Along each side of a machine's hood, a bar joins the front corner post to the rear one, 670 mm apart. It also carries a gantry leg. 24 a year, one design for left and right.

Measured from the front post's face: the gantry leg stands on top, centred at 200. It is a 40 mm square slotted bar with an M8 thread in its lower end, and brings down about 30 N plus the odd knock. The corner posts are the same bar; their slots take the head of an M8 button screw and they have holes for its key.

Below hangs nothing, but a 5 mm pane, gasketed in the posts, comes up from the deck, and its top edge must be held over the full length, about 11 deep.

The bar has to grip a pane below and a leg above, so the same 40 mm slotted section in 6063 suits it. It is sawn to 670 mm and anodised. The lower slot is 12.3 mm deep and takes the pane's edge; the upper one takes the leg.

Both ends of the core are tapped M8, 22 mm deep. Each gets a button-head screw that slides into a corner post's slot.

The gantry leg is held the same way: its own screw head runs in this bar's upper slot. A 7 mm hole, drilled right through from top to bottom at 200, lets a key reach that head from below. The pane will cover the hole, so the leg is tightened before the bar goes over the pane. 30 N on this span needs no check.

CAD program (CadQuery, mm):

```python
"""Hood side bar, drawn along Z: the front post's face is z = 0, and the bar's top is at +X."""

import cadquery as cq

TAP_DRILL = {3: 2.5, 4: 3.3, 5: 4.2, 6: 5, 8: 6.8, 10: 8.5, 16: 14}
frame_depth = 750
bar, bar_core = 40, TAP_DRILL[8]
SLOT = [(4.1, 0), (4.1, 4.3), (10.2, 4.3), (10.2, 7), (5, 12.3)]
key_hole, core_thread = 7, 22
gantry_y = 240
hood_side = frame_depth - 2 * bar


def mirrored(half):
    """A closed outline from its right half."""
    return half + [(-u, v) for u, v in reversed(half)]


size = bar
length = hood_side

part = cq.Workplane("XY").rect(size, size).extrude(length).edges("|Z").fillet(2)

slot = (
    cq.Workplane("XY")
    .polyline([(size / 2 - depth, half) for half, depth in mirrored(SLOT)])
    .close()
    .extrude(length)
)
for angle in (0, 90, 180, 270):
    part = part.cut(slot.rotate((0, 0, 0), (0, 0, 1), angle))

part = (
    part.faces(">Z").workplane(origin=(0, 0, 0)).hole(bar_core)
    .faces(">Z").workplane(origin=(0, 0, 0)).rarray(0.77 * size, 0.77 * size, 2, 2).hole(size / 8)
    .faces(">Z").workplane(origin=(0, 0, 0)).hole(8, core_thread)
    .faces("<Z").workplane(origin=(0, 0, 0)).hole(8, core_thread)
)

key = (
    cq.Workplane("YZ", origin=(-size / 2, 0, gantry_y - bar))
    .circle(key_hole / 2)
    .extrude(size)
)

result = part.cut(key)
```
